Five slats on a common link aim the air of a car vent. This one, second from the top, also helps to hold the setting against wind and vibration. Its pivot axis starts at the duct's inner wall, which has an open bearing notch 2.65 mm wide and about 2 mm deep along the axis. The outer wall is 59.1 mm away and leans in by 0.3 mm for each millimetre of height. There a silicone friction bush, 2 mm thick, begins at 59.2 mm; its 3.4 mm bore is made to grip a 4 mm pin and slips at about 10 N mm. The link, 1.8 mm thick with 2.45 mm holes, runs 0.5 mm from the inner wall and 10 mm behind the axis. The swing is 30 degrees each way. The slat must survive 45 N pushed on its middle. Yearly need: 120,000.

Two different ends settle this slat. At the inner one a plain 2.4 mm pin turns freely in its notch. At the outer one a 4 mm pin, 3.2 mm long, passes through nearly the whole bush and is gripped by it. The link needs at most 10 N mm / (10 mm x cos 30°) = 1.2 N to overcome that friction.

The blade is 57.6 mm long. It is 2.6 mm thick near its rounded nose, 2.9 mm ahead of the axis, and thins to 1.4 mm at the tail, 13 mm behind. With so little ahead of the axis, the visible edge hardly moves as the slat tilts.

The inner tail corner is cut back to give the link 0.15 mm of room beside a 2.2 mm crank pin. The outer tail slants away from the leaning wall.

PA6-GF30 carries the push: 22.5 N x 1.15 mm / 1.36 mm³ = 19 MPa at the inner pin. The blade is stressed more: pressed flat on its face, it sees 22.5 N x 30 mm / 8.7 mm³ = 78 MPa in its middle, against about 110 MPa that the moist material bears at room temperature. The mould parts through all the pins and is gated at the inner pin's end, out of sight.

CAD program (FreeCAD, mm):

```python
"""Upper slat of the right-hand vent, where it sits in the panel.

x = 0 is the panel's middle; the duct's inner wall is at x = 17.5.
The pivot axis lies at y = 62.7, z = 90.9, and the slat is turned by
36 degrees about it: 28 of its own swing and 8 of the vent's tilt.
"""

from math import sqrt
import FreeCAD as App
import Part
from FreeCAD import Vector

PIN = 2.4
CRANK_PIN = 2.2
BUSH_PIN = 4
VENT_TILT, VENT_Y = 8, 53.5
OUTLET_SIDE = (83.2, -38.5, 180)
BAR_X = 17.5
SLAT_Z = -5
SLAT_PITCH = 10.5
SLAT_T = 2.6
SLAT_NOSE = 2.9
SLAT_TAIL = 13
SLAT_CRANK = 10
LINK_T = 1.8
SLAT_POSE = -28
LIFT = 104.8


def rod(d, x0, x1, z=0):
    """A pin along x."""
    return Part.makeCylinder(d / 2, x1 - x0, Vector(x0, 0, z), Vector(1, 0, 0))


def blade(nose, tail, thick, length, thin=1.4):
    """A slat along x, nose toward +z."""
    front, back = nose - thick / 2, thin / 2 - tail
    a = Vector(0, -thick / 2, front)
    b = Vector(0, thick / 2, front)
    c = Vector(0, thin / 2, back)
    d = Vector(0, -thin / 2, back)
    wire = Part.Wire([
        Part.Arc(a, Vector(0, 0, nose), b).toShape(),
        Part.LineSegment(b, c).toShape(),
        Part.Arc(c, Vector(0, 0, -tail), d).toShape(),
        Part.LineSegment(d, a).toShape(),
    ])
    return Part.Face(wire).extrude(Vector(length, 0, 0))


def arc_x(side, y):
    x, apex, r = side
    return x - r + sqrt(r * r - (y - apex) ** 2)


SLAT_START, SLAT_LINK_X = BAR_X + 0.25, BAR_X + 0.5


def slat_end(y):
    return round(arc_x(OUTLET_SIDE, y + 2.6) - 0.25, 1)


def make_slat(y):
    """The slat of the row at y, which runs in a friction bush."""
    end, shoulder = slat_end(y), SLAT_LINK_X + LINK_T + 0.15
    # the tail is cut back for the link, and for the slanting wall
    points = [
        (SLAT_START, 4),
        (SLAT_START, -5),
        (shoulder, -5),
        (shoulder, -SLAT_TAIL - 1),
        (end - 2.6, -SLAT_TAIL - 1),
        (end, -1.5),
        (end, 4),
        (SLAT_START, 4),
    ]
    wire = Part.makePolygon([Vector(x, -SLAT_T, z) for x, z in points])
    outline = Part.Face(wire).extrude(Vector(0, 2 * SLAT_T, 0))
    return (
        blade(SLAT_NOSE, SLAT_TAIL, SLAT_T, end)
        .common(outline)
        .fuse(rod(PIN, BAR_X - 1.8, SLAT_START))
        .fuse(rod(BUSH_PIN, end, arc_x(OUTLET_SIDE, y) + 2.2))
        .fuse(rod(CRANK_PIN, SLAT_LINK_X, shoulder + 5, -SLAT_CRANK))
        .removeSplitter()
    )


result = make_slat(SLAT_PITCH)
result.rotate(Vector(0, 0, 0), Vector(1, 0, 0), SLAT_POSE)
result.translate(Vector(0, VENT_Y + SLAT_PITCH, SLAT_Z))
result.rotate(Vector(0, 0, 0), Vector(1, 0, 0), -VENT_TILT)
result.translate(Vector(0, 0, LIFT))
Part.show(result)
```
